An exerciser's resistance comes from squeezing its crank, a dry chromed 12.7 mm rod, and this part is the shoe that an M8 stud pushes against the rod. It works inside a steel sleeve of 32.1 mm bore and 38.1 mm outer diameter, 44 mm long, with a notch 7 mm wide and 4 mm deep in one end on the stud's side; between stud and shoe lie a steel plate of 12 x 36 x 2.28 mm and a leaf spring of 12 x 35.5 x 1.9 mm, and the stud's tip ends 13.7 mm from the rod's axis. Up to 1,050 N passes through it, 1.7 N m of friction tries to turn it (about 4,300 N and 7 N m after a hand's full twist of 5 N m on the stud's knob, which goes on pushing once the spring is flat), collars 47.4 mm apart limit its length, it gets as hot as 120 C and sees damp air, it must follow its own wear, and 100,000 a year are needed.

Plate and leaf stack up 4.18 mm under the stud, so their seat has to lie 9.5 mm from the rod's axis. That leaves 3.15 mm of plastic over the rod. The plate spreads 1,050 N over 432 mm2, or 2.4 MPa, which heat-stabilised PA6 bears. A hand's full twist makes that 10 MPa on average and perhaps twice as much under the stud's tip, still short of the 30 MPa or so at which PA6 yields at 120 C.

The seat is the floor of a walled pocket, 12.4 mm wide. A lug at one end and a small rib at the other keep the plate in place lengthwise, with 0.8 mm of play. The same lug, 6.6 mm wide at its root, stands in the sleeve's notch and takes the torque. It reaches no further than the sleeve's outside. After a full twist the lug has help: with a friction of 0.15 the stud's tip alone can hold 4,300 N x 0.15 x 13.7 mm, or 8.8 N m, against the rod's 7 N m.

The body is a half shell, 46.5 mm long, which leaves the nylon 0.9 mm to grow. Ribs and a 3 mm liner replace solid plastic. Its lips end 1.25 mm short of the rod's middle, so it can advance as it wears. Everything draws in one direction, so the mould needs no slides.

The part in CadQuery (millimetres):

```python
"""Friction shell."""

import cadquery as cq

SLEEVE_D = 38.1
SLEEVE_WALL = 3
SLEEVE_L = 44
NOTCH_W = 7
NOTCH_L = 4
NOTCH_R = 2.5
SHEET = 2.28
ROD_D = 12.7
SHELL_L, SHELL_GAP, SHELL_PLAY, SHELL_RIB, PAD_Z = 46.5, 2.5, 0.35, 3, 9.5
SHELL_R, LINER_R = SLEEVE_D / 2 - SLEEVE_WALL - SHELL_PLAY, ROD_D / 2 + SHELL_RIB
PLATE_W = 12
PLATE_L = 36
LEAF_T = 1.9


def shell_groove():
    """It bears at its crown and is relieved at its lips."""
    return cq.Workplane("XZ", origin=(0, 0, -0.1)).circle(ROD_D / 2 + 0.1).extrude(SHELL_L / 2, both=True)


def shell_body():
    # flats at the lips keep the gate's mark off the sleeve
    flats = (
        cq.Workplane("XY", origin=(0, 0, SHELL_GAP / 2))
        .rect(2 * SHELL_R - 1.6, SHELL_L)
        .extrude(SHELL_R, taper=0.6)
    )
    # cored between five ribs
    cores = (
        cq.Workplane("XY", origin=(0, 0, SHELL_GAP / 2 + SHELL_RIB))
        .rarray(1, (SHELL_L - SHELL_RIB) / 4 - 0.05, 1, 4)
        .rect(SLEEVE_D, (SHELL_L - SHELL_RIB) / 4 - SHELL_RIB - 0.25)
        .extrude(SHELL_R, taper=-0.6)
    )
    half_width = (LINER_R**2 - (SHELL_GAP / 2) ** 2) ** 0.5
    liner = (
        cq.Workplane("XZ")
        .moveTo(half_width, SHELL_GAP / 2)
        .threePointArc((0, LINER_R), (-half_width, SHELL_GAP / 2))
        .close()
        .extrude(SHELL_L / 2 - 1, both=True)
    )
    return (
        cq.Workplane("XZ")
        .circle(SHELL_R)
        .extrude(SHELL_L / 2, both=True)
        .intersect(flats)
        .cut(cores)
        .union(liner)
    )


# pocket for the pressure plate and its spring
pocket_walls = (
    cq.Workplane("XY", origin=(0, 0, SHELL_GAP))
    .rect(PLATE_W + 4.4, SHELL_L - 2)
    .extrude(PAD_Z + SHEET + 1.4 - SHELL_GAP, taper=1)
)
pocket = (
    cq.Workplane("XY", origin=(0, 0, PAD_Z))
    .placeSketch(cq.Sketch().rect(PLATE_W + 0.4, SHELL_L - 2 * SHELL_RIB - 0.6).vertices().fillet(1))
    .extrude(SHELL_R, taper=-1)
)

# lug
lug = (
    cq.Workplane("XY", origin=(0, SLEEVE_L / 2 - (NOTCH_L - 0.5) / 2, PAD_Z))
    .placeSketch(cq.Sketch().rect(NOTCH_W - 0.4, NOTCH_L - 0.5).vertices("<Y").fillet(NOTCH_R))
    .extrude(SLEEVE_D / 2 - PAD_Z, taper=0.6)
)

# the plate lies between the lug and this rib
rib = (
    cq.Workplane("XY", origin=(0, -PLATE_L / 2 - 0.3 - SHELL_RIB / 2, PAD_Z))
    .rect(2, SHELL_RIB)
    .extrude(SHEET + LEAF_T, taper=0.6)
)

result = (
    shell_body()
    .union(pocket_walls)
    .cut(pocket)
    .union(lug)
    .union(rib)
    .cut(shell_groove())
)
```
